Staff switch a guide robot on, charge it and release its brakes at a panel on its back.

- Datum: the panel's centre, seen from behind. It lies on a flat field about 145 mm wide. The opening behind it is 96 × 200 mm.
- M4 fixings: 40 mm to each side, 111 mm above and below.
- It carries a rocker switch (23 mm hole, snaps into panels up to 2.5 mm), a GX16 charging socket (16.2 mm hole), and a rotary switch with a 48 mm front, 43 mm body, 10 mm shaft hole and four M4 screws on a 36 mm square.
- A 60 mm fan with screws on a 50 mm square blows out through it; air must also come in.
- Load: plugging in and switching by hand, daily.
- Edges are touched by bare hands.
- 300 a year.

The rocker switch snaps into 2.5 mm at most, so the sheet is 2 mm. I use aluminium, laser cut flat, with its edges broken by tumbling and then powder coated. It needs no bend.

At 120 × 240 mm it overlaps the opening by 12 mm at the sides and 20 mm above and below, where the four M4 holes lie. The fan sits in the upper half, centred 58 mm up; the three controls share the lower part. The rotary switch is 21 mm off centre, so its 43 mm body ends 42.5 mm out, inside the opening's 48.

Seven slots, 4 mm wide, follow the fan's round outlet with about 1,200 mm² of opening. Six longer ones of 76 mm between fan and controls let air in, with about 1,800 mm², so the intake isn't the narrower of the two. Slots of 4 mm keep fingers from the blades.

The part in OpenSCAD (millimetres):

```openscad
// Hatch.

$fn = 96;

HATCH_W = 120;
HATCH_H = 240;
HATCH_Z = 590;
HATCH_T = 2;
FAN_Z = 648;
FAN_HOLES = 50;
// main switch, charging socket and brake release, from the middle of the hatch
SWITCH_XY = [-27, -53];
SOCKET_XY = [-27, -85];
RELEASE_XY = [21, -69];
STRAP_Z = [470, 710];
STRAP_X = 40;
STRAP_ROWS = 9;

// Round holes. Tapped ones are drawn at the thread's size.
module holes(points, d) {
    for (p = points) translate(p) circle(d = d);
}

module slot(length, width) {
    hull()
        for (s = [-1, 1])
            translate([s * (length - width) / 2, 0]) circle(d = width);
}

function grid(centre, size) =
    [for (s = [-1, 1], t = [-1, 1]) centre + [s * size[0], t * size[1]] / 2];

HATCH_SCREWS = [
    for (x = [-STRAP_X, STRAP_X], z = [STRAP_Z[0] + STRAP_ROWS, STRAP_Z[1] - STRAP_ROWS])
        [x, z]
];
FAN_SCREWS = grid([0, FAN_Z - HATCH_Z], [FAN_HOLES, FAN_HOLES]);
ROCKER_HOLE = 23;  // hole in the panel
CAM_GRID = [36, 36];
CAM_HOLE = 10;
FAN_SLOTS = [30, 44, 52, 54, 52, 44, 30];

linear_extrude(HATCH_T)
    difference() {
        offset(r = 10) square([HATCH_W - 20, HATCH_H - 20], center = true);
        for (k = [0 : len(FAN_SLOTS) - 1])  // the fan blows out here
            translate([0, FAN_Z - HATCH_Z + 7 * (k - 3)]) slot(FAN_SLOTS[k], 4);
        for (k = [0 : 5])  // and draws in here
            translate([0, -14 + 8 * (k - 2.5)]) slot(76, 4);
        holes([SWITCH_XY], ROCKER_HOLE);
        holes([SOCKET_XY], 16.2);  // GX16
        holes([RELEASE_XY], CAM_HOLE);
        holes(grid(RELEASE_XY, CAM_GRID), 4.5);  // cam switch, 48 mm plate
        translate([0, -HATCH_Z]) holes(HATCH_SCREWS, 4.5);
        holes(FAN_SCREWS, 3.4);
    }
```
